- Purpose: press the sealing ring of a small air piston and keep the piston central.
- Piston: Ø6, ground and polished, sliding 45 mm at up to 53 mm/s.
- Datum: the floor of the ring's seat in the barrel. Below it is a Ø6.4 throat, which the piston must not touch.
- Barrel bore: Ø7.7 up to 2.0 above the datum, then opening to Ø8.15 at 2.6.
- Ring: FKM, 6 x 1, standing 1.1 high once squeezed.
- Spring above: outside Ø8, wire 0.7, 3.5 long when fitted. It pushes down with 11 N from a cap 6.1 above the datum.
- The ring wears, and the gland must follow it down.
- PFPE grease, room temperature.
- Quantity: 1,000 a year.

Between ring and spring remain 6.1 - 1.1 - 3.5 = 1.5 mm, and that is the gland's height. It rubs on a polished shaft, so it is acetal, which will not score the steel. Bore and outside are turned in one set-up, since any runout between them would push the piston aside.

The bore is Ø6.05 and the outside Ø7.65. That gives 0.025 mm a side at each, so the piston can wander about 0.05, against 0.2 to the throat. The outer play also lets the gland slide down as the ring wears.

The underside is a shallow cone that rises 0.15 toward the bore. The spring's 11 N thus press the ring inward onto the piston as well as down. At the top, a 0.3 bevel at the bore leaves a flat of 0.5 mm under the spring's wire.

The part in build123d (millimetres):

```python
"""Gland, spring side up. Its lowest face is at z = 0, which lies 1.1 above the floor of the ring's seat."""

from build123d import *

LEAD_IN = 0.3
PLUNGER_D = 6
SEAL_BORE = 7.7
GLAND_H = 1.5
GLAND_TAPER = 0.15
GLAND_PLAY = 0.05


def outline(plane, corners):
    """A closed sketch through corners (u, v) or (u, v, radius)."""
    with BuildSketch(plane) as sketch:
        Polygon(*[corner[:2] for corner in corners], align=None)
        for u, v, *radius in corners:
            if radius:
                fillet(sketch.vertices().sort_by_distance((u, v, 0))[0], radius[0])
    return sketch.sketch


def half_section(steps):
    """The sketch that is revolved about z, from (diameter, z) or (diameter, z, radius)."""
    return outline(Plane.XZ, [(d / 2, *rest) for d, *rest in steps])


bore, outside = PLUNGER_D + GLAND_PLAY, SEAL_BORE - GLAND_PLAY
with BuildPart() as gland:
    revolve(half_section([(bore, GLAND_TAPER), (SEAL_BORE - 0.5, 0), (outside - 0.2, 0), (outside, 0.1), (outside, GLAND_H), (bore + 0.6, GLAND_H), (bore, GLAND_H - LEAD_IN)]), Axis.Z)

result = gland.part
```
